Design the right-hand wall of the housing round a dispensing head's vertical drive, 300 a year. Taking y backward and z upward from the lower front edge of the housing's front panel, that panel rises to z 270 and turns back there with a 3 mm outer radius, a rear wall has its outer face at y 140 from z 103 to 270, and the plate that carries the housing shows its edge at y 76 to 84 with M3 threads at y 80, z 165 and 255. A carriage arm 8 mm thick, at y 10 to 18, passes out through this wall and rises to z 213 at most, where a finger must not be crushed; behind the lower part lies a bridge whose cover begins at y 90 and tops out at z 100, and the whole head slides along it.

This wall closes the side, lets the arm through and steps over the bridge. It is flat, so it is laser-cut from 1.5 mm steel DC01, welded to its neighbours and then powder coated.

- **Step:** the lower part is 84 mm deep, 6 mm clear of the bridge's cover. From z 103, 3 mm above that cover, it is 140 mm deep and covers the end of the rear wall.
- **Slot:** 11 mm wide, 1.5 mm clear on each side of the arm. It is open at the bottom, so the finished housing drops over the arms from above.
- **Slot end:** z 238, which is 25 mm above the arm's highest place and leaves room for a finger.
- **Top front corner:** 3 mm radius, to follow the front panel's bend so that the weld can be ground flush.
- **Screws:** two 3.4 mm holes at the carrying plate's threads.

The model, in OpenSCAD:

```openscad
// Z housing right, with x from the head's middle, and y and z in the machine's coordinates: the front panel's lower front edge, from which the brief measures, lies at y 134, z 368.

$fn = 96;
eps = 0.01;

CLEAR_3 = 3.4;
SHEET = 1.5;
Y_BRIDGE = 224;
Z_BED = 102;
LONG_BOTTOM = -35;
LONG_EAR_TOP = 65;
Z_Y_SCREW = Z_BED - LONG_BOTTOM;
Z_HOOD = 196;
Y_X_SCREW = Y_BRIDGE + Z_HOOD - Z_Y_SCREW;
Y_ADAPTER = Y_X_SCREW - LONG_EAR_TOP;
ADAPTER_T = 8;
HOUSING_HALF = 47;
HOUSING_Y = [134, 274];
HOUSING_Z = [368, 638];
Z_HOUSING_STEP = 471;
HOUSING_SLOT = [142.5, 153.5];
Z_SLOT_TOP = 606;  // the wing stops 25 short of the slot's end: the finger gap of ISO 13854
HOUSING_SCREWS = [for (z = [533, 623]) [Y_ADAPTER - ADAPTER_T / 2, z]];
SLOT_R = 1.5;
STEP_R = 2;

BEND = 2 * SHEET;  // from a cover's corner to where its flat begins

// A rectangle between two opposite corners, with its corners rounded.
module rounded(low, high, r) {
    offset(r = r) offset(delta = -r)
        translate(low) square(high - low);
}

// The side's outer rectangle, with the bend at its upper front corner.
module panel(back) {
    low = HOUSING_Z[0];
    high = HOUSING_Z[1];
    hull() {
        translate([HOUSING_Y[0], low])
            square([back - HOUSING_Y[0], high - BEND - low]);
        translate([HOUSING_Y[0] + BEND, low])
            square([back - HOUSING_Y[0] - BEND, high - low]);
        translate([HOUSING_Y[0] + BEND, high - BEND])
            circle(BEND);
    }
}

// A side of the Z housing, stepped over the beam and slotted for the carriage.
module housing_side(wall, back) {
    below = HOUSING_Z[0] - 2 * STEP_R - eps;
    translate([wall[0], 0, 0])
        rotate([90, 0, 90])
            linear_extrude(wall[1] - wall[0])
                difference() {
                    panel(back);
                    rounded([HOUSING_SLOT[0], below], [HOUSING_SLOT[1], Z_SLOT_TOP], SLOT_R);
                    rounded([Y_ADAPTER, below], [back + 2 * STEP_R + eps, Z_HOUSING_STEP], STEP_R);
                    for (at = HOUSING_SCREWS)
                        translate(at) circle(d = CLEAR_3);
                }
}

housing_side([HOUSING_HALF - SHEET, HOUSING_HALF], HOUSING_Y[1]);
```
